When a spraying drone is folded, each outer arm, a 30 mm carbon tube, has to be caught and held by a part that swings out from the next arm's hinge and otherwise lies stowed. It swivels through 135° about a vertical axis on a fixed mount 42 mm high and 6.2 mm in radius, held above and below by shoulder screws with a 4 x 4 mm shoulder and, under each head, a wave washer that is 1.1 mm high when free and gives 25 N when pressed to 0.5 mm. Two flat flanks on the mount stop the part, stowed and swung out. The tube arrives level at the mount's mid-height, 60 mm from the swivel and 6° off square, and may be touched only within 18 mm of its length; a hand must push it in and pull it out, and 18,000 parts are needed a year.

The tube has to snap in, so I use unfilled PA6, which bends much further than a glass-filled grade. The jaws close to a throat of 26.5 mm, so each gives 1.75 mm as the 30 mm tube passes. They are 2.8 mm thick above and below the tube and thicken toward the hip, which spreads the bending. I expect the tube to pull out at about 20 N once the nylon has taken up moisture, to be tested.

The seat lies 6° off square to match the tube. The clip is 12 mm thick, so with the slant it takes up about 15 mm of the tube's length. Two ears 3.5 mm thick reach over the mount. With the washer they fill the 4 mm shoulder, so the washer's spring gives the friction that keeps the clip where it is left.

Between ears and jaws the body is a waffle of small pockets from both faces, with a web in the middle where the mould parts.

The part in build123d (millimetres):

```python
"""C-clip. Flat in XY: x runs from the swivel to the jaws, and y along the swivel."""

from math import cos, radians, sin, tan
from build123d import *

DRAFT = 0.6  # degrees, on mouldings
SIDES = (-1, 1)
TUBE_D = 30
JOINT_AT = 340
PIVOT = (-8, 23)
FOLD = 111
CLIP_SKEW = 6  # the clip stops short of square to the tube, so that its jaws leave the rotor's 50 mm seat free
CLIP_PIN = (-6, -35)
CLIP_T = 12
CLIP_H = 24.5
CLIP_HIP = 16.8
CLIP_JAW = 2.8
CLIP_THROAT = 26.5
CLIP_CELL = 7.6
JAW_ROOT = 56
CLIP_CORES = [(23.3, 16.9, 2), (46.5, 11.4, 2.6)]  # round cells in the corners of the waffle
MOUNT_Z = 21
MOUNT_R = 6.2
SWIVEL_D = 4


def polar(along, across, angle):
    """A point of a frame that is turned about z."""
    c, s = cos(radians(angle)), sin(radians(angle))
    return along * c - across * s, along * s + across * c


def outline(points, radius=0.0, grow=0.0):
    """A flat face through corners, grown all round and then rounded."""
    area = sum(a[0] * b[1] - b[0] * a[1] for a, b in zip(points, [*points[1:], points[0]]))
    with BuildSketch() as shape:
        Polygon(*(points if area > 0 else points[::-1]), align=None)
        if grow:
            offset(amount=grow, kind=Kind.INTERSECTION)
        if radius:
            fillet(shape.vertices(), radius)
    return shape.face()


def oblong(x0, x1, y0, y1, radius=0.0, grow=0.0):
    return outline([(x0, y0), (x1, y0), (x1, y1), (x0, y1)], radius, grow)


def drafted(face, z0, z1, angle=DRAFT, plane=Plane.XY):
    """A face extruded from z0 to z1 of a plane; it narrows on the way by the draft angle."""
    start = Plane((0, 0, z0), z_dir=(0, 0, z1 - z0))
    solid = Solid.extrude(face.face().moved(Pos(0, 0, z0)), (0, 0, z1 - z0))
    if angle:
        solid = solid.draft([f for f in solid.faces() if abs(f.normal_at().Z) < 0.5], start, angle)
    return solid.moved(plane.location)


def parted(face, half, angle=DRAFT, plane=Plane.XY):
    """A face extruded both ways from the mould's parting, with draft."""
    return drafted(face, 0, half, angle, plane).fuse(drafted(face, 0, -half, angle, plane))


def peg(d, z0, z1, at=(0, 0), angle=0.0, plane=Plane.XY):
    """A round boss or core pin, d across at z0, that narrows toward z1 by the draft angle."""
    start, length = Plane((*at, z0), z_dir=(0, 0, z1 - z0)), abs(z1 - z0)
    solid = Solid.make_cone(d / 2, d / 2 - length * tan(radians(angle)), length, start) if angle else Solid.make_cylinder(d / 2, length, start)
    return solid.moved(plane.location)


ACROSS = Plane.XZ  # its z is -y
CLIP_REACH = (PIVOT[1] - polar(JOINT_AT + PIVOT[0], PIVOT[1], -FOLD)[1] + polar(JOINT_AT + CLIP_PIN[0], CLIP_PIN[1], 60 - FOLD)[1]) / cos(radians(CLIP_SKEW))


def jaw_root_y(radius):
    return (radius ** 2 - (CLIP_REACH - JAW_ROOT) ** 2) ** 0.5


r, web, ear, throat = TUBE_D / 2, MOUNT_R + 0.05, MOUNT_Z, CLIP_THROAT / 2
grip = CLIP_REACH + (r * r - throat * throat) ** 0.5
tip = CLIP_REACH + 16
with BuildPart() as clip:
    with BuildSketch(mode=Mode.PRIVATE) as side:
        with BuildLine():
            Polyline((web, 0), (web, ear), (-CLIP_T / 2 - 1, ear), (-CLIP_T / 2 - 1, CLIP_H), (9, CLIP_H))
            waist = TangentArc((9, CLIP_H), (22, 20.5), tangent=(1, 0))
            hip = ThreePointArc(waist @ 1, (36, 14.2), (CLIP_REACH - 10, CLIP_HIP))
            taper = Line(hip @ 1, (JAW_ROOT, jaw_root_y(r + CLIP_JAW)))
            back = ThreePointArc(taper @ 1, (CLIP_REACH, r + CLIP_JAW), (grip + 0.5, throat + CLIP_JAW))
            Polyline(back @ 1, (tip - 0.5, throat + CLIP_JAW + 2.2), (tip, throat + 2.8), (grip, throat))
            RadiusArc((grip, throat), (CLIP_REACH - r, 0), -r)
            mirror(about=Plane.XZ)
        make_face()
    add(parted(side.face(), CLIP_T / 2))
    add(drafted(oblong(-20, 0, -10, 10), -30, 30, 0, ACROSS).cut(peg(CLIP_T + 0.02, -30, 30, plane=ACROSS)), mode=Mode.SUBTRACT)  # round ears
    with BuildSketch(mode=Mode.PRIVATE) as waffle:
        add(side.face() & oblong(web, CLIP_REACH - r + 3, -CLIP_H - 1, CLIP_H + 1))
        offset(amount=-1.8)
        with Locations((web + 22.5, 0)), GridLocations(CLIP_CELL, CLIP_CELL, 6, 6):
            Rectangle(CLIP_CELL - 1.5, CLIP_CELL - 1.5, mode=Mode.INTERSECT)
    add([drafted(cell, s * CLIP_T / 2, s, 1) for cell in waffle.faces() if cell.area > 6 for s in SIDES], mode=Mode.SUBTRACT)
    add([peg(d, s * CLIP_T / 2, s, (x, side * y), 1) for x, y, d in CLIP_CORES for s in SIDES for side in SIDES], mode=Mode.SUBTRACT)
    add(peg(SWIVEL_D + 0.2, -CLIP_H, CLIP_H, plane=ACROSS), mode=Mode.SUBTRACT)
    add(peg(TUBE_D - 0.04, -CLIP_T, CLIP_T, plane=Plane(Pos(CLIP_REACH, 0, 0) * Rot(0, CLIP_SKEW, 0))), mode=Mode.SUBTRACT)  # the tube's seat

result = clip.part
```
